This spool decides when a hydraulic motor goes to more torque. It stands upright in a hardened sleeve, 30 mm tall, whose foot is the datum.

The sleeve's bore is 13.6 mm up to 11.5 mm and 14 mm above. Working oil enters at 13. Holes of 2.5 mm at 19.5 lead to the servo cylinder, and holes at 27.5 drain to the case. At rest the cylinder must be open to the drain. After 1 mm of lift it must be shut off, and after 2 mm fed with working oil.

A spring seat with a 6 mm hole, 6 mm tall, is pressed onto the spool and rests on the sleeve's top. The spring above it has 44 N/mm and pushes with 176 N at mid-lift, which working oil must balance at 200 bar. Pilot oil under the spool, 25 bar at most, must also lift it, with the spring set for up to 300 bar.

Working pressure reaches 400 bar. Leakage must not build up in the pilot room. 3,000 a year.

To balance 176 N at 200 bar, the oil may act on only about 8.8 mm². A separate pin that small would be under 3.4 mm thick, so the spool uses a step instead: a 13.57 mm stem and a 13.97 mm land, 8.7 mm² apart. Pilot oil acts on the whole stem, 145 mm². At the 300 bar setting, full lift needs 305 N, or 21 bar.

The land is 2.6 mm wide over 2.5 mm holes, so at mid-lift it covers them by 0.05 mm each side. At either end of the lift about 0.95 mm of the hole is open. A 9 mm neck on both sides of the land gives the oil room.

Working oil that crept down the stem would lift the spool: 1 bar in the pilot room counts like 17 bar of working pressure. A groove round the stem catches it and leads it through the 3 mm hollow centre to the drain. A 0.6 mm jet vents the pilot room the same way.

The spool is turned from 16MnCr5, case-hardened and ground for its close running fit.

The part in FreeCAD (millimetres):

```python
"""Control spool, upright along z. The sleeve's foot lies at z = 7, so heights here are 7 mm more than in the brief."""

import FreeCAD as App
import Part
from FreeCAD import Vector

TIGHT = 0.02
SLEEVE_SEAT = 32
SLEEVE_TOP = 37
FEED_Z = 20
METER_Z = 26.5
SLEEVE_GROOVE = 3
SPOOL_PLAY = 0.03
LAND_D, STEM_D = 14, 13.6  # pilot oil on the stem has 17 times the area of working oil on the step
SPOOL_FOOT, SPOOL_NECK, SPOOL_SPIGOT, LAND_LENGTH, STEM_TOP, SPOOL_LIFT = 8, 9, 6, 2.6, FEED_Z - SLEEVE_GROOVE / 2, 2
SPOOL_BORE, SPOOL_HOLE, SPOOL_JET, LEAK_Z = 3, 1.5, 0.6, 11.5  # the hollow spool drains stem leakage, pilot room and spring room
SPOOL_GROOVES = [(12, LEAK_Z, 2), (13, 14, 0.5), (13, 15.5, 0.5)]  # root, place and width of the leakage groove and two balancing grooves
SEAT_Z = SLEEVE_TOP
SEAT_HEIGHT = 6


def half_section(*points):
    """A face to revolve about z, through (r, z)."""
    corners = [Vector(r, 0, z) for r, z in points]
    return Part.Face(Part.makePolygon(corners + corners[:1]))


LAND_R, STEM_R, SPIGOT_R = (LAND_D - SPOOL_PLAY) / 2, (STEM_D - SPOOL_PLAY) / 2, (SPOOL_SPIGOT + TIGHT) / 2
LAND_FOOT = METER_Z - (LAND_LENGTH + SPOOL_LIFT) / 2
SPOOL_PROFILE = [(STEM_R - 0.3, SPOOL_FOOT), (STEM_R, SPOOL_FOOT + 0.5), (STEM_R, STEM_TOP), (SPOOL_NECK / 2, STEM_TOP), (SPOOL_NECK / 2, LAND_FOOT), (LAND_R, LAND_FOOT),
                 (LAND_R, LAND_FOOT + LAND_LENGTH), (SPOOL_NECK / 2, LAND_FOOT + LAND_LENGTH), (SPOOL_NECK / 2, SEAT_Z), (SPIGOT_R, SEAT_Z), (SPIGOT_R, SEAT_Z + SEAT_HEIGHT)]


def make_ring(bore, od, height):
    ring = Part.makeCylinder(od / 2, height)
    return ring.cut(Part.makeCylinder(bore / 2, height + 2, Vector(0, 0, -1)))


spool = half_section((0, SPOOL_FOOT), *SPOOL_PROFILE, (0, SEAT_Z + SEAT_HEIGHT)).revolve(Vector(0, 0, 0), Vector(0, 0, 1), 360)
for root, z, width in SPOOL_GROOVES:
    spool = spool.cut(make_ring(root, LAND_D, width).translated(Vector(0, 0, z - width / 2)))

# jet through the foot, and the bore above it
spool = spool.cut(Part.makeCylinder(SPOOL_JET / 2, SEAT_Z + SEAT_HEIGHT - SPOOL_FOOT + 2, Vector(0, 0, SPOOL_FOOT - 1)))
spool = spool.cut(Part.makeCylinder(SPOOL_BORE / 2, SEAT_Z + SEAT_HEIGHT - LEAK_Z + 2, Vector(0, 0, LEAK_Z - 1)))

# cross holes
for z in (LEAK_Z, SLEEVE_SEAT):
    spool = spool.cut(Part.makeCylinder(SPOOL_HOLE / 2, LAND_D, Vector(-LAND_D / 2, 0, z), Vector(1, 0, 0)))

result = spool
Part.show(result)
```
